- Closes the top of an insulated laboratory cabinet and ties its side panels together.
- Side panels: inner faces 618 mm apart. Each is fixed by two M4 screws, 15 mm below the top and 16 and 325 mm behind the front.
- Rear cover: its front face lies 650 mm behind the front. One M4 screw on the centreline, 15 mm below the top.
- All these screws enter from outside, and no spanner reaches behind them once the cabinet is closed.
- The front frame's upper edge comes up under the panel at the front, 1 mm below the top surface. Its upper corners are cut back 3 mm from each side panel, down to 28 mm below the top surface.
- Insulation 50 mm thick is glued to the underside.
- Visible, and wiped with 70 % ethanol.
- Quantity: 2,000 a year.

Every screw comes in horizontally, so the panel needs vertical faces to receive them. I fold 26 mm flanges down at both sides and the back. The front stays open, because the frame already stands there. The screws sit 15 mm down, well clear of the bends.

With no access for nuts, the threads must be in the sheet. In 1 mm steel that would be little more than one turn of M4, so each hole is drawn into a tapped collar. That gives 2.1 mm of thread, three pitches.

The flanges stop 2 mm short at the rear corners, so they fold without colliding and need no weld. They also stiffen three edges of a 618 x 650 mm sheet, which is why 1 mm is enough. It is punched, folded and powder coated, with the threads masked.

CAD program (OpenSCAD, mm):

```openscad
// Top panel, drawn upside down: the middle of its top surface is the origin, the flanges rise along z, and the back is at -y.

$fn = 96;

eps = 0.01;
T = 1;
COLLAR = 1.1;
WIDTH = 620;
DEPTH = 650;
INSIDE = WIDTH - 2 * T;
MID_Y = DEPTH / 2;
RETURN = 26;
SIDE_SCREW_Y = 16;
SCREW_Z = 15;
M = 4;

// A rectangle from the origin, with its corner at the origin rounded.
module rounded(l, h, r) {
    hull() {
        translate([r, r]) circle(r);
        translate([r, 0]) square([l - r, h]);
        translate([0, r]) square([l, h - r]);
    }
}

// Section of a sheet with a flange at its left end; the inside radius is t.
module bent(l, h, t) {
    difference() {
        rounded(l, h, 2 * t);
        translate([t, t]) rounded(l, h, t);
    }
}

// A sheet of w x h outside, with flanges at the left, right and bottom.
module tray(w, h, t, flange) {
    translate([0, h / 2, 0])
        rotate([90, 0, 0])
            linear_extrude(h - 2 * t)
                for (side = [0, 1])
                    mirror([side, 0])
                        translate([-w / 2, 0]) bent(w / 2 + t, flange, t);

    translate([2 * t - w / 2, -h / 2, 0])
        rotate([90, 0, 90])
            linear_extrude(w - 4 * t)
                bent(h, flange, t);
}

// Places of the screws, on the outside of the flanges, with z pointing inwards.
module at_screws() {
    for (s = [-1, 1], y = [MID_Y - SIDE_SCREW_Y, 0])
        translate([s * INSIDE / 2, y, SCREW_Z])
            rotate([0, -90 * s, 0]) children();

    translate([0, -DEPTH / 2, SCREW_Z])
        rotate([-90, 0, 0]) children();
}

// Tapped collars in the flanges
difference() {
    union() {
        tray(INSIDE, DEPTH, T, RETURN);
        at_screws() cylinder(h = T + COLLAR, r = (M + T) / 2);
    }
    at_screws()
        translate([0, 0, -eps])
            cylinder(h = T + COLLAR + 2 * eps, r = M / 2);
}
```
